A round Ø112 mm hatch in the top of a robot's turret gives access to a motor, and its lid also carries the electronics that keep the encoders alive. Around the hatch are four M5 threads on a 100 mm square, with a 2 mm cork gasket on the cast face. Measured from the hatch's middle, the cast lug under a lifting eye begins 62 mm to one side; it stands 10 mm above the face that the gasket lies on. Two items hang under the lid and come out with it: a 38 × 70 mm circuit board with four Ø3.2 holes on 28 × 60 mm, and a 16 × 74 mm battery pack, 30 mm tall, with two Ø3.4 holes 64 mm apart. Spatter and dust fall on top. 800 robots a year need one each.

The lid has to press a gasket, shed hot spatter and hold two light items. A flat mild steel plate does that: laser cut, tapped, tumbled and powder coated.

It is 122 mm square with 12 mm corners. That overlaps the hatch by 5 mm at the narrowest place and stays 1 mm clear of the lifting eye's lug. At 4 mm thick, it gives an M3 thread eight turns, so board and battery screw straight into it from below without nuts.

Both items must pass the hatch. The board sits 13 mm to one side of the middle and the battery 20 mm to the other, 6 mm apart. Their furthest corners are then less than 48 mm from the middle, against the hatch's radius of 56 mm.

Four Ø5.5 holes take the M5 screws. With the lid off, the battery is in the fitter's hand.

CAD program (CadQuery, mm):

```python
"""Turret lid."""

import cadquery as cq

CLEAR = {3: 3.4, 4: 4.5, 5: 5.5, 6: 6.6, 8: 9, 10: 11, 16: 18, 20: 22}


def grid(w, h, u=0, v=0):
    return [(u + i * w / 2, v + j * h / 2) for i, j in ((1, 1), (-1, 1), (-1, -1), (1, -1))]


TURRET_LID_BOLTS = grid(100, 100)
BOARD_AT = (-13, 0)
BOARD_BOLTS = grid(28, 60, *BOARD_AT)
BATTERY_AT, BATTERY_BOLTS = (20, 0), [(0, -32), (0, 32)]

result = (
    cq.Workplane("XY")
    .box(122, 122, 4, centered=(True, True, False))
    .edges("|Z")
    .fillet(12)
    .faces(">Z")
    .workplane(origin=(0, 0, 0))
    .pushPoints(TURRET_LID_BOLTS)
    .hole(CLEAR[5])
    # M3 threads, right through
    .faces(">Z")
    .workplane(origin=(0, 0, 0))
    .pushPoints(BOARD_BOLTS + [(BATTERY_AT[0], v) for _, v in BATTERY_BOLTS])
    .hole(3)
)
```
